We need the clockwise propeller, seen from above, for a toy quadcopter of about 115 g with four rotors. Heights are in mm from the shoulder that it rests on.

1. Lift 0.28 N at under 5,000 rpm, and about 0.5 N at 6,500 rpm, the top speed. The drive gives 6 mN m.
2. The nearest rotor axis is 154 away at the same height. The arm's top is at -8.8.
3. It is turned by a spigot 3.9 across with two flats 2.8 apart, which rises to 2.6. Below the shoulder is a neck of 4.2.
4. A 1.4 x 4 screw from above holds it.
5. A cap of 8.1 covers the screw. Its 6 mm stem is 1.4 long. It is pushed in, and a fingernail must get it out.
6. It hits walls and fingers, and should bend before it breaks.
7. 200,000 a year, at low cost.

The low speed calls for a large propeller, and the little torque limits its size and pitch. At 131 mm across it keeps 23 mm from its neighbour. With an assumed thrust coefficient of 0.13, it lifts 0.13 x 1.2 x 78² x 0.131⁴ = 0.28 N at 4,700 rpm and 0.54 N at 6,500. Both are to be tested. At 6,500 rpm the drive's 6 mN m is 4.1 W, and an ideal rotor of this size takes 2.2 W for 0.54 N. The propeller must therefore reach 54% of the ideal, which the test must also show.

I mould it in polypropylene, which bends in a strike. The two blades are widest, about 18 mm, a third of the way out. Their pitch falls from 19° there to about 14° near the tip. They are cambered, 0.7 to 0.95 mm thick over most of their length, with edges of 0.65 mm that fill in the mould and are not sharp. The tips are rounded. The lowest edge passes more than 6 mm above the arm.

The hub is 8.4 mm across. Its socket has 0.12 mm of play on the flats, so the screw carries no torque. Four crush ribs grip the cap's stem, and a notch across the rim lets a nail under the cap.

The part in build123d (millimetres):

```python
"""Propeller CW. Its origin lies on the rotor's axis, 52.6 below the shoulder that it rests on."""

import math
from functools import cache
from build123d import *

WALL = 0.9
DRAFT = math.tan(math.radians(1))
PIN_DRAFT = math.tan(math.radians(0.6))
CRUSH, CRUSH_R, CRUSH_RIBS, SEAT_PLAY = 0.2, 0.45, 6, 0.1  # crush ribs stand CRUSH under the diameter that they grip, in a seat SEAT_PLAY over it
CUT, KEEP = Mode.SUBTRACT, Mode.INTERSECT
CLEAR_D = 1.6
DECK = 18
BUSH_FLANGE = (4, 0.5)
BUSH_Z, END_PLAY = (DECK - WALL, 43.5), 0.2  # the bushes of the rotor's shaft in the arm, and its end play: they set the lower end of the neck, and nothing of the propeller
GEAR_HUB_TOP = BUSH_Z[0] - BUSH_FLANGE[1] - END_PLAY
JOURNAL_Z = (GEAR_HUB_TOP - 0.1, BUSH_Z[1] + BUSH_FLANGE[1])
NECK_Z = (JOURNAL_Z[1] + END_PLAY, 52.6)
DRIVE_D = 3.9
DRIVE_TOP = 55.2
DRIVE_PLAY = 0.12
DRIVE_FLATS = (5, 2.8)
HUB_R = 4.2
HUB_Z = (51.2, 57.8)
CAP_STEM = 6
CAP_CRUSH, CAP_RIBS, NAIL_NOTCH = 0.18, 4, (2.6, 0.6)  # a nail lifts the cap off its ribs with about 10 N
HUB_WEB, PROP_R = DRIVE_TOP + 0.1, 65.5
BLADE = (  # radius, leading edge y and z, trailing edge y and z, camber, thickness
    (1, 2.6, 55.4, -3, 52.7, 0.1, 1.4),
    (6, 3.8, 55.7, -5.6, 51.9, 0.35, 1.15),
    (13, 5.8, 56.2, -9.2, 50.7, 0.7, 0.95),
    (21, 6.6, 56.3, -10.2, 50.5, 0.85, 0.8),
    (32, 6.3, 56, -9.3, 51, 0.8, 0.75),
    (44, 5.5, 55.2, -7.7, 51.4, 0.65, 0.75),
    (56, 4.3, 54.1, -5.9, 51.4, 0.45, 0.7),
    (67, 3.2, 53, -4.3, 51.2, 0.3, 0.7),
)
BLADE_EDGE = 0.65


def polar(r, degrees, x=0, y=0):
    return x + r * math.cos(math.radians(degrees)), y + r * math.sin(math.radians(degrees))


def shrunk(points, d):
    """The polygon with every side moved inward by d."""
    sides = list(zip(points, [*points[1:], points[0]]))
    turn = math.copysign(1, sum(a[0] * b[1] - b[0] * a[1] for a, b in sides))
    normals = [Vector(a[1] - b[1], b[0] - a[0]).normalized() * turn for a, b in sides]
    moves = [(m + n) * (d / (1 + m.dot(n))) for m, n in zip([normals[-1], *normals], normals)]
    return [(p[0] + move.X, p[1] + move.Y) for p, move in zip(points, moves)]


def rectangle(x0, x1, y0, y1):
    return [(x0, y0), (x1, y0), (x1, y1), (x0, y1)]


def tiers(points, *levels):
    """A solid through a polygon at several (height, inset)."""
    return Solid.make_loft([Wire.make_polygon([(*p, z) for p in shrunk(points, d)]) for z, d in levels], ruled=True)


def rib(points, root, tip, draft=PIN_DRAFT):
    """A drafted prism that has its size at the tip. Cut away, it is a pocket whose floor is the tip."""
    return tiers(points, (root, -draft * abs(tip - root)), (tip, 0))


def turned(profile, x=0, y=0):
    """A round solid about an upright axis through (radius, height) points."""
    points = [(0, profile[0][1]), *profile, (0, profile[-1][1])]
    return Solid.revolve(Face(Wire.make_polygon([(x + r, y, z) for r, z in points])), 360, Axis((x, y, 0), (0, 0, 1)))


def peg(x, y, root, tip, d, draft=PIN_DRAFT):
    """A drafted pin of diameter d at its tip. Cut away, it is a cored hole whose floor is the tip."""
    return turned([(d / 2 + draft * abs(tip - root), root), (d / 2, tip)], x, y)


def ribbed_bore(x, y, mouth, floor, d, crush=CRUSH, ribs=CRUSH_RIBS):
    """A seat whose crush ribs grip a round part of diameter d. The ribs begin with a ramp behind the mouth."""
    way, ring = math.copysign(1, floor - mouth), (d - crush) / 2 + CRUSH_R
    profile = [(CRUSH_R - (crush + SEAT_PLAY) / 2 - 0.05, mouth), (CRUSH_R, mouth + way * 0.3), (CRUSH_R, floor + way)]
    return peg(x, y, mouth, floor, d + SEAT_PLAY, DRAFT).cut(*(turned(profile, *polar(ring, 360 * (k + 0.5) / ribs, x, y)) for k in range(ribs)))


def spigot(flats, root, tip, play=0):
    """The round spigot with flats that turns the propeller, so that the screw carries no torque."""
    x, y = ((side + play) / 2 for side in flats)
    return peg(0, 0, root, tip, DRIVE_D + play) & rib(rectangle(-x, x, -y, y), root, tip)


def blade_section(r, lead_y, lead_z, trail_y, trail_z, camber, thickness):
    def skin(s):
        return [(r, lead_y, lead_z + s * BLADE_EDGE / 2), (r, (lead_y + trail_y) / 2, (lead_z + trail_z) / 2 + camber + s * thickness / 2), (r, trail_y, trail_z + s * BLADE_EDGE / 2)]
    top, under = skin(1), skin(-1)
    return Wire([Edge.make_three_point_arc(*top), Edge.make_line(top[2], under[2]), Edge.make_three_point_arc(*under[::-1]), Edge.make_line(under[0], top[0])])


@cache
def hub_and_blades():
    """Those of the anticlockwise propeller, without the socket for its spigot."""
    with BuildPart() as blade:
        add(Solid.make_loft([blade_section(*row) for row in BLADE]))
        # the tip is raked back from the leading edge, and rounded
        with BuildSketch(Plane.XY.offset(HUB_Z[0] - 5)) as plan:
            Polygon((0, -20), (PROP_R - 12, -20), (PROP_R - 12, -6.9), (PROP_R - 1.5, -4.9), (PROP_R + 0.6, 3.6), (PROP_R - 12, 5.6), (PROP_R - 12, 20), (0, 20), align=None)
            fillet(plan.vertices().filter_by(lambda v: v.X > PROP_R - 5), 2.2)
        extrude(amount=15, mode=KEEP)
    width, depth = NAIL_NOTCH
    with BuildPart() as propeller:
        add(turned([(HUB_R - 0.06, HUB_Z[0]), (HUB_R, sum(HUB_Z) / 2), (HUB_R - 0.06, HUB_Z[1])]))
        with PolarLocations(0, 2):
            add(blade.part)
        add([peg(0, 0, HUB_Z[0] - 1, NECK_Z[1], 2 * (HUB_R - WALL) - 0.1), peg(0, 0, HUB_Z[1], HUB_Z[0], CLEAR_D, 0)], mode=CUT)
        add(ribbed_bore(0, 0, HUB_Z[1], HUB_WEB + WALL, CAP_STEM, CAP_CRUSH, CAP_RIBS), mode=CUT)
        add(rib(rectangle(-width / 2, width / 2, -HUB_R - 1, HUB_R + 1), HUB_Z[1] + 1, HUB_Z[1] - depth, DRAFT), mode=CUT)
    return propeller.part


@cache
def make_propeller_cw():
    with BuildPart() as propeller:
        add(hub_and_blades())
        mirror(about=Plane.XZ, mode=Mode.REPLACE)
        add(spigot(DRIVE_FLATS, NECK_Z[1] - 1, HUB_WEB, DRIVE_PLAY), mode=CUT)
    return propeller.part


result = make_propeller_cw()
```
